A toy robot's torso sways on a waist pin. This piece is fixed inside the torso and reaches down to a crank that drives the sway. If a child forces the torso, it must give way and recover. Datum: waist pin's axis; heights upwards, y towards the rear from the seam between the torso's halves.

- Crank: centre 24.1 mm below, throw 1.8 mm, pin 2.5 mm across, 70 rpm.
- The 3.5 mm waist pin passes through the piece's plane.
- Free space from y = 4.45 to 8.7; the housing's top opening, 4.5 mm up, is 12 mm wide.
- Torso: two tubes at x = ±10, 13 mm up, 8.23 mm across at their seats on y = 8.4 and thinner forwards by 0.6 degrees a side. Between them, 14 mm up, a boss for a 2.6 x 8 screw.
- The torso can be forced to 8 degrees either way, with the crank anywhere.
- Sixty thousand a year.

Driving the torso firmly and yielding to a child is a spring's job, so the link itself is the spring. Acetal bends far, recovers, and slides well on the crank pin.

From a bridge above the waist, two tines run down past the waist pin and form a fork, 2.55 mm wide, round the crank pin. They taper from 2.9 to 1.35 mm, which spreads the bending over their length.

At worst the torso stands 8 degrees one way and the crank 4.3 the other. A tine then bends about 5 mm, which takes some 6.5 N at an estimated 1.25 N/mm. At the root that is 6.5 x 30.6 / 5.05 = 39 MPa, below acetal's yield.

The piece is 3.6 mm thick, which leaves play in the 4.25 mm space. Two eyes with tapered bores, 0.06 mm tight, are pressed on the tubes. A screw between them clamps the piece to its seats.

CAD program (FreeCAD, mm):

```python
"""Rocker. Its origin is on the waist pin's axis, in the piece's rear face at the brief's y = 8.4; its y points up and its z forward. WAIST_Z, ROCKER_SCREW_Z and TORSO_SCREWS count heights from the floor. Its eyes are pressed on the torso's screw tubes, and a screw clamps it on its seats.

The tapered tines give way when the body is forced, until it stops at 8 degrees."""

import math
import FreeCAD as App
import Part
from FreeCAD import Vector

FINE_DRAFT = 0.6  # ribs, bosses and bores
CLEAR_D = 2.9
WELL_D, WELL_TUBE_D, WELL_FLOOR = 5.4, 7.8, 1.6
MODULE = 0.5
TAKE_OFF_Z = 40
SWAY_WHEEL_Z = 48
WHEEL_D = 28
AXLE_AT = (20, WHEEL_D / 2)
SWAY_GEAR_Y = 18
WAIST_Z = 60
THROW = 1.8
CRANK_PIN_D = 2.5
FORK_PLAY = 0.05
ROCKER_Y, ROCKER_T, ROCKER_HALF, ROCKER_EYE_D, ROCKER_GRIP, ROCKER_SCREW_Z, ROCKER_FLOOR = 4.8, 3.6, 5.1, 11.6, 0.06, 74, 2.4
TINE_ROOT, TINE_ROOT_W, TINE_TIP_W, TINE_PAST = 6.5, 2.9, 1.35, 1.8  # the rocker's tines: where they start over the waist pin, their widths, and their reach past the crank pin
TORSO_SCREWS = [(10, 73, 12), (-10, 73, 12), (23, 98, 0), (-23, 98, 0)]  # x, z and where well and boss meet


def centres(teeth, mate):
    """Distance between the axes of two spur gears; the crank's height follows from it."""
    return MODULE * (teeth + mate) / 2


SWAY_AT = SWAY_GEAR_Y, AXLE_AT[1] + math.sqrt(centres(TAKE_OFF_Z, SWAY_WHEEL_Z) ** 2 - (AXLE_AT[0] - SWAY_GEAR_Y) ** 2)


def both_sides(points):
    """An outline's points from those of its +x side."""
    return [Vector(x, y, 0) for x, y in points] + [Vector(-x, y, 0) for x, y in points[::-1]]


def post(at, d, z0, z1, draft=0.0):
    """A round post of diameter d at z0, narrowing toward z1 by the draft."""
    base, axis, high = Vector(*at, z0), Vector(0, 0, z1 - z0), abs(z1 - z0)
    if not draft:
        return Part.makeCylinder(d / 2, high, base, axis)
    return Part.makeCone(d / 2, d / 2 - high * math.tan(math.radians(draft)), high, base, axis)


def well(at, z0, z1=40, floor=WELL_FLOOR):
    """The hole in a well's tube: room for the screw's head, and its hole through the floor at z0."""
    seat = z0 + math.copysign(floor, z1 - z0)
    return post(at, WELL_D, seat, z1, -FINE_DRAFT).fuse(post(at, CLEAR_D, z0, z1))


crank, (x, z, meet) = SWAY_AT[1] - WAIST_Z, TORSO_SCREWS[0]
eye, tip, slot, gap = z - WAIST_Z, crank - THROW - TINE_PAST, (CRANK_PIN_D + FORK_PLAY) / 2, ROCKER_HALF - TINE_ROOT_W
screw, tube = (0, ROCKER_SCREW_Z - WAIST_Z), WELL_TUBE_D + 2 * (meet + ROCKER_Y + ROCKER_T) * math.tan(math.radians(FINE_DRAFT))
up = Vector(0, 0, ROCKER_T)

plan = both_sides([(slot + TINE_TIP_W + 0.2, tip), (slot + TINE_TIP_W, tip + 1), (slot + TINE_TIP_W, crank), (ROCKER_HALF, TINE_ROOT), (x, eye - ROCKER_EYE_D / 2 + 1), (x, eye + 2)])
rocker = Part.Face(Part.makePolygon(plan + plan[:1])).extrude(up)
rocker = rocker.makeFillet(1.5, [e for e in rocker.Edges if all(abs(v.Y - TINE_ROOT) < 0.01 for v in e.Vertexes)])
rocker = rocker.multiFuse([
    post((x, eye), ROCKER_EYE_D, 0, ROCKER_T).rotated(Vector(x, eye, 0), Vector(0, 0, 1), 180),  # its seam lies inside the plate
    post((-x, eye), ROCKER_EYE_D, 0, ROCKER_T),
    post(screw, WELL_TUBE_D + 0.4, 0, ROCKER_T),
]).removeSplitter()

# the fork, with a flared mouth; its sides run into the round end at the angle turn below the end's centre
turn = 2 * math.atan((gap - slot) / (TINE_ROOT - (crank + THROW + 1)))
sides = both_sides([(gap * math.cos(turn), TINE_ROOT - gap * math.sin(turn)), (slot, crank + THROW + 1), (slot, tip + 1), (slot + 0.55, tip)])
end = Part.Arc(sides[-1], Vector(0, TINE_ROOT + gap, 0), sides[0]).toShape()
fork = Part.Face(Part.Wire(Part.makePolygon(sides).Edges + [end])).extrude(up)
rocker = rocker.cut(fork)

for at in ((x, eye), (-x, eye)):
    rocker = rocker.cut(post(at, tube - ROCKER_GRIP, 0, ROCKER_T, FINE_DRAFT))
    rocker = rocker.cut(post(at, tube + 0.5, 0, 0.5, 45))
rocker = rocker.cut(well(screw, 0, ROCKER_T, ROCKER_FLOOR))

result = rocker.removeSplitter()
Part.show(result)
```
